- A connecting rod rocks this lever, which turns the shoulder shaft of a flag-waving figure.
- Shaft: 12 mm (11.98), with a 16 mm collar against which the lever stops. The lever is put on from the other end.
- Rod pivot: an M8 screw, parallel to the shaft and 61 mm from its axis. The rod's middle plane runs 22 mm beside the lever's face on the collar side.
- Motion: 77 degrees, up to 40 times a minute, 12 hours a day.
- Worst load: 1.15 kN from the rod when the arm jams, which makes 55 N m at the shaft. The lever must neither slip nor work loose.
- Closed, damp chest.
- 150 pieces a year.

A flat link is enough, laser-cut from 10 mm S355, with both bores finished by reaming so that the joints start with little play, nominally 0.02 mm on the shaft. Boss and eye are 28 and 24 mm across, joined by straight flanks.

Reversing torque 40 times a minute would loosen a clamp or a grub screw, so a 5 mm spring pin goes right through boss and shaft. That pin sets the thickness: 10 mm leaves 2.5 mm of steel on each side of its hole. The section through bore and pin has about 600 mm³ left, so 55 N m gives some 90 MPa, a quarter of the yield strength. The margin also covers the twist from the rod's offset.

Both bores have a 0.5 mm lead-in on the collar side, the face that meets the shaft first. The lever is zinc-plated with its bores masked.

CAD program (FreeCAD, mm):

```python
"""Lever. The shaft's axis is the z axis; the face on the collar side is z = LEVER_T."""

import math
import FreeCAD as App
import Part
from FreeCAD import Vector

LEAD = 0.5  # lead-in chamfers
LEVER_L = 61
LEVER_T = 10
LINK_BOSS = 28
LINK_EYE = 24
PIVOT_D = 8
SHAFT_D = 12
LEVER_PIN_D = 5


def led_in(x, d):
    """A hole with a lead-in: the bore and the cone at its mouth."""
    bore = Part.makeCylinder(d / 2, LEVER_T + 2, Vector(x, 0, -1))
    mouth = Part.makeCone(d / 2, d / 2 + LEAD, LEAD, Vector(x, 0, LEVER_T - LEAD))
    return bore, mouth


def link_outline(length):
    lean = math.asin((LINK_BOSS - LINK_EYE) / 2 / length)
    across, up = math.sin(lean), math.cos(lean)
    R, r = LINK_BOSS / 2, LINK_EYE / 2
    boss_top = Vector(R * across, R * up, 0)
    boss_bottom = Vector(R * across, -R * up, 0)
    eye_top = Vector(length + r * across, r * up, 0)
    eye_bottom = Vector(length + r * across, -r * up, 0)
    boss = Part.Arc(boss_top, Vector(-R, 0, 0), boss_bottom)
    eye = Part.Arc(eye_bottom, Vector(length + r, 0, 0), eye_top)
    link = Part.Wire([
        boss.toShape(),
        Part.LineSegment(boss_bottom, eye_bottom).toShape(),
        eye.toShape(),
        Part.LineSegment(eye_top, boss_top).toShape(),
    ])
    return Part.Face(link)


lever = link_outline(LEVER_L).extrude(Vector(0, 0, LEVER_T))
for x, d in ((0, SHAFT_D), (LEVER_L, PIVOT_D)):
    for tool in led_in(x, d):
        lever = lever.cut(tool)
lever = lever.cut(
    Part.makeCylinder(LEVER_PIN_D / 2, LINK_BOSS + 2, Vector(0, -LINK_BOSS / 2 - 1, LEVER_T / 2), Vector(0, 1, 0))
)

result = lever
Part.show(result)
```
